All external connections of a mobile 230 V machine come together behind one window in its plastic front. The window is 214 × 50 mm in a 3 mm wall. From its centre, M4 screws come in from the front at x ±119. Room behind the wall: x ±145, y −39 to +37.

To be mounted:

- main switch, snap-in, 22 × 30 mm opening, 25 mm wide bezel
- mains inlet, 32 × 25 mm opening, 53 × 32 mm flange, two M3 screws 42 mm apart
- two data sockets, a lamp and a breaker, all on M16 barrels, with heads of 22, 22, 26 and 20 mm and 19 mm nuts behind

Plugs are pulled by hand daily. Metal here must be earthed. It is seen through the window. 150 a year.

Daily plugging would flex the plastic wall, so an aluminium plate behind it takes the forces. It is 2.28 mm 5052, laser cut, folded and powder coated black, since it shows. At 260 × 64 mm it overlaps the window by 7 mm above and below, and reaches past both M4 screws. But only these two screws hold it, 238 mm apart, and a flat sheet is too limp for that: a 60 N push on the mains plug bends it back by about 4 mm. Lips 10 mm deep, folded back along its upper and lower edges from x −105 to +105, cut this to about 0.3 mm. They stop short of the earth stud and both screws, and their bends leave 2.4 mm of the overlap flat.

The six devices take 168 mm of the window's 214 mm, so they fit in one row: switch, data socket, inlet, data socket, lamp, breaker. The closest heads, inlet and second socket, are 2.5 mm apart. The inlet sits 6 mm below the row's line. Barrels get 16.3 mm holes.

The plate carries self-clinching nuts, M4 for the wall's screws and M3 for the inlet's. Both are tightened from the front, with nothing to hold behind.

An earth stud sits at the upper left, outside the window, with bare metal around it.

The model, in CadQuery:

```python
"""Connector plate, seen from the front. The origin is at the window's centre, on the plate's rear face; PLUG_Z and INLET_Z are heights above the floor."""

import cadquery as cq

SHEET = 2.28
CLINCH = {3: 4.2, 4: 5.4, 5: 6.4}  # holes for self-clinching nuts
STUD_D = 4
BARREL_HOLE = 16.3
PLUG_WINDOW = (214, 50)
PLUG_Z = 468
PLUG_BOLT = 119
PLUG_EARTH = (-119, 22)
LIP_DEEP, LIP_HALF, RELIEF = 10, 105, 2.5  # stiffening lips: depth from the front face, half their length, and the slot at each end
SWITCH_X, CONSOLE_X, INLET_X, LINK_X, LAMP_X, BREAKER_X = -88, -58, -12, 28, 58, 90
INLET_Z, SWITCH_HOLE = 462, (22, 30)
INLET_HOLE = (32, 25)
INLET_BOLT = 21

edge, bend = PLUG_WINDOW[1] / 2 + 7, 2 * SHEET + 1  # half the plate's height, and the strip along its edge that a lip's bend takes

plate = (
    cq.Workplane("XY")
    .rect(2 * PLUG_BOLT + 22, PLUG_WINDOW[1] + 14)
    .extrude(SHEET)
    .edges("|Z")
    .fillet(5)
    .rarray(1, 2 * edge, 1, 2)
    .rect(2 * (LIP_HALF + RELIEF), 2 * bend)
    .extrude(SHEET, combine="cut")
    .pushPoints([(SWITCH_X, 0)])
    .rect(*SWITCH_HOLE)
    .extrude(SHEET, combine="cut")
    .pushPoints([(INLET_X, INLET_Z - PLUG_Z)])
    .rect(*INLET_HOLE)
    .extrude(SHEET, combine="cut")
)

lip = (
    cq.Workplane("YZ")
    .moveTo(edge - bend, 0)
    .lineTo(edge - 2 * SHEET, 0)
    .tangentArcPoint((SHEET, -SHEET))
    .lineTo(edge - SHEET, SHEET - LIP_DEEP)
    .lineTo(edge, SHEET - LIP_DEEP)
    .lineTo(edge, -SHEET)
    .tangentArcPoint((-2 * SHEET, 2 * SHEET))
    .lineTo(edge - bend, SHEET)
    .close()
    .extrude(LIP_HALF, both=True)
)
plate = plate.union(lip).union(lip.mirror("XZ"))

holes = (
    cq.Workplane("XY")
    .pushPoints([(x, 0) for x in (CONSOLE_X, LINK_X, LAMP_X, BREAKER_X)])
    .circle(BARREL_HOLE / 2)
    .pushPoints([(s * PLUG_BOLT, 0) for s in (1, -1)])
    .circle(CLINCH[4] / 2)
    .pushPoints([(INLET_X + s * INLET_BOLT, INLET_Z - PLUG_Z) for s in (1, -1)])
    .circle(CLINCH[3] / 2)
    .pushPoints([PLUG_EARTH])
    .circle(STUD_D / 2)
    .extrude(SHEET)
)

result = plate.cut(holes)
```
